This piece carries the column of a small hand-worked robot arm and turns it when a water cylinder pushes a crank pin. All positions are from the turning axis, where a fixed sleeve 4 mm across passes through. Two column plates, 3 mm thick, stand in it from 14 mm behind to 13 mm ahead, their middles 11.9 mm to each side. Four 2.2 mm tapping screws come down from above, 8 mm behind and 6 mm ahead, 17.5 mm to each side. The crank pin's M3 insert sits 38 mm to one side; it has a knurled body 4.6 mm across and 2.8 mm long, and a flange below. The cylinder pushes with 17 N, 8.4 mm above the top face. A 52 mm disc lies underneath. The yearly need is 20,000.

One flat piece can be both disc and crank, so I laser-cut it from 3 mm plywood. That thickness also takes the whole length of the 2.8 mm insert.

The disc is 60 mm across. It leaves over 10 mm of wood outside the column slots, and the crank ear stands out only 8 mm from its rim to the pin. The ear is 12 mm wide, with a 4.5 mm hole that grips the insert's knurl.

The centre hole is 4.3 mm, so it turns freely on the sleeve. The column slots are 3 mm wide and 26.9 mm long, 0.1 mm short of the plates, which are held without glue. Screw pilots are 1.6 mm.

The raised push is the hard load: 17 x 9.9 = 168 N mm about the sheet's middle. Across the 7.5 mm of wood beside the insert, that is 168 / 11.25 = 15 MPa. This is high for thin plywood, so the ear should be load-tested.

The part in OpenSCAD (millimetres):

```openscad
// Turntable.

$fn = 96;

PLY = 3;
TAB_GRIP = 0.1;  // a closed slot is as wide as the sheet, and this much shorter than its tab
PLAY = 0.3;
END_PLAY = 0.2;  // along a pivot
SMALL_PILOT = 1.6;  // drilled
INSERT_HOLE = 4.5;
POST_D = 4;
POST_HOLE = POST_D + PLAY;
TURNTABLE_D = 60;
CRANK_R = 38;
EAR_W = 12;
COLUMN_FRONT = 12;
COLUMN_REAR = -14;
TOE_FRONT = 13;
FOOT_SCREW_PITCH = 14;
FOOT_SCREW_SPAN = 35;
FOOT_MID = (COLUMN_FRONT + COLUMN_REAR) / 2;
CRADLE_GAP = 14;
FORE_GAP = CRADLE_GAP + 2 * (PLY + END_PLAY);  // between forearm bars
COLUMN_GAP = FORE_GAP + 2 * END_PLAY;  // between column sides

function both(distance) = [-distance / 2, distance / 2];

FOOT_SCREWS = [for (x = both(FOOT_SCREW_PITCH), y = both(FOOT_SCREW_SPAN)) [FOOT_MID + x, y]];

// The centre hole, slots for the toes and pilots for the foot's screws, alike in both discs.
module column_seat() {
    circle(d = POST_HOLE);
    for (y = both(COLUMN_GAP + PLY))
        translate([(TOE_FRONT + COLUMN_REAR) / 2, y])
            square([TOE_FRONT - COLUMN_REAR - TAB_GRIP, PLY], center = true);
    for (p = FOOT_SCREWS)
        translate(p) circle(d = SMALL_PILOT);
}

module table() {
    linear_extrude(height = PLY)
        difference() {
            union() {
                circle(d = TURNTABLE_D);
                hull()
                    for (y = [0, CRANK_R])
                        translate([0, y]) circle(d = EAR_W);
            }
            column_seat();
            translate([0, CRANK_R]) circle(d = INSERT_HOLE);
        }
}

table();
```
